A robot's camera head turns on a fixed hollow spindle, and this part joins the spindle's foot to the mast's base. Heights count from the base's rim, which is 47 mm across, with an M42 × 1 thread inside it, 6 mm deep. The spindle's foot is 18.05 mm across and reaches from −5.5 to +5, where its 20 mm collar begins; its lower edge has a 0.4 mm chamfer. The turning head starts at +5.5 and is 33 mm across. A blow of 125 N on the head's side, 159 mm above the rim, must pass through. The mast stands in rain and mud, and 300 are made a year. The head and its mast count against the robot's weight.

The blow gives 125 N × 0.159 m = 20 N m, which has to go from a slim spindle into a wide rim. I turn the part from 6061 bar: a hub round the spindle, an outer ring with the M42 × 1 thread, and a roof between them.

The 18 mm bore grips the spindle by 0.05 mm over 9.7 mm: its length of 10.5 mm, less the 0.4 mm chamfers at its mouth and on the spindle's foot. The moment presses its ends with 6 × 20,000 / (18 × 9.7²) = 71 MPa, well below yield.

A flange 47 mm across sits on the rim, and a 2 mm relief above the thread lets it seat. From there a cone rises inward to 33 mm, the head's width, so water runs off. It stops 0.5 mm under the turning head.

Compound locks and seals the thread, but the flange alone gives a spanner no hold to draw it up tight: it is round, 1.5 mm high and flush with the rim. So the cone has two holes, 2.5 mm wide and 2 mm deep, opposite each other on a 42 mm circle, for a pin spanner that forks round the head's neck. They are milled with flat floors, 0.75 mm above the flange's underside, which a drill's point would reach.

Between the 24 mm hub and the 38 mm ring, a hollow 6.5 mm deep is milled from below. It saves 12 g and leaves a roof at least 2.4 mm thick, and a wall of 0.75 mm beside each of the spanner's holes.

CAD program (build123d, mm):

```python
"""Pan post. The rim of the mast's base, from which the heights count, lies at z = 152 here; z points up."""

import math
from build123d import *

PAN_Z = 170.5
MAST_BASE_Z = 130
NECK_END = -13


def chained(arcs):
    """A face from runs of one point (a corner) or three (an arc), joined by straight lines."""
    edges = []
    for run, after in zip(arcs, arcs[1:] + arcs[:1]):
        if len(run) == 3:
            edges.append(Edge.make_three_point_arc(*run))
        if (Vector(run[-1]) - Vector(after[0])).length > 1e-5:
            edges.append(Edge.make_line(run[-1], after[0]))
    face = Face(Wire(edges))
    return face if face.normal_at().Z > 0 else -face


def rounded(*corners):
    """An outline through corners (x, y) or (x, y, radius)."""
    arcs = []
    for k, corner in enumerate(corners):
        p, r = Vector(*corner[:2]), corner[2] if len(corner) > 2 else 0
        a, b = ((Vector(*corners[i % len(corners)][:2]) - p).normalized() for i in (k - 1, k + 1))
        half = math.acos(max(-1, min(1, a.dot(b)))) / 2
        arcs.append([p + a * (r / math.tan(half)), p + (a + b).normalized() * (r / math.sin(half) - r), p + b * (r / math.tan(half))] if r else [p])
    return chained(arcs)


def disc(d, x=0, y=0):
    return Face(Wire.make_circle(d / 2, Plane((x, y, 0))))


def prism(faces, low, high, along="z", mode=Mode.ADD):
    """Sketches the faces in (x, y), (y, z) or (x, z) and extrudes them from low to high along z, x or y."""
    with BuildSketch({"z": Plane.XY.offset(low), "x": Plane.YZ.offset(low), "y": Plane.XZ.offset(-high)}[along]) as sketch:
        add(faces)
    extrude(sketch.sketch, amount=high - low, mode=mode)


def pocket(faces, low, high, along="z"):
    prism(faces, low, high, along, Mode.SUBTRACT)


def section(*profile):
    """Half a section from points (diameter, z), with a chamfer or, if negative, a radius as a third figure."""
    corners = []
    for k, (d, z, *edge) in enumerate(profile):
        p = Vector(d / 2, z)
        if edge and edge[0] > 0:
            corners += [tuple(p + (Vector(q[0] / 2, q[1]) - p).normalized() * edge[0])[:2] for q in (profile[k - 1], profile[(k + 1) % len(profile)])]
        else:
            corners.append((d / 2, z, -edge[0] if edge else 0))
    return rounded(*corners)


def turned(*profile, mode=Mode.ADD):
    with BuildSketch(Plane.XZ) as sketch:
        add(section(*profile))
    revolve(sketch.sketch, Axis.Z, mode=mode)


z, top = MAST_BASE_Z + 22, PAN_Z + NECK_END - 0.5
with BuildPart() as post:
    turned((18, z - 5.5), (42, z - 5.5, 0.7), (42, z - 2), (40.4, z - 2), (40.4, z), (47, z), (47, z + 1.5), (33, top), (18, top, 0.4))
    pocket(disc(38) - disc(24), z - 5.5, z + 1)
    pocket([disc(2.5, x) for x in (-21, 21)], z + 0.75, top)  # for a pin spanner; milled flat, as a drill's point would reach the flange's underside

result = post.part
```
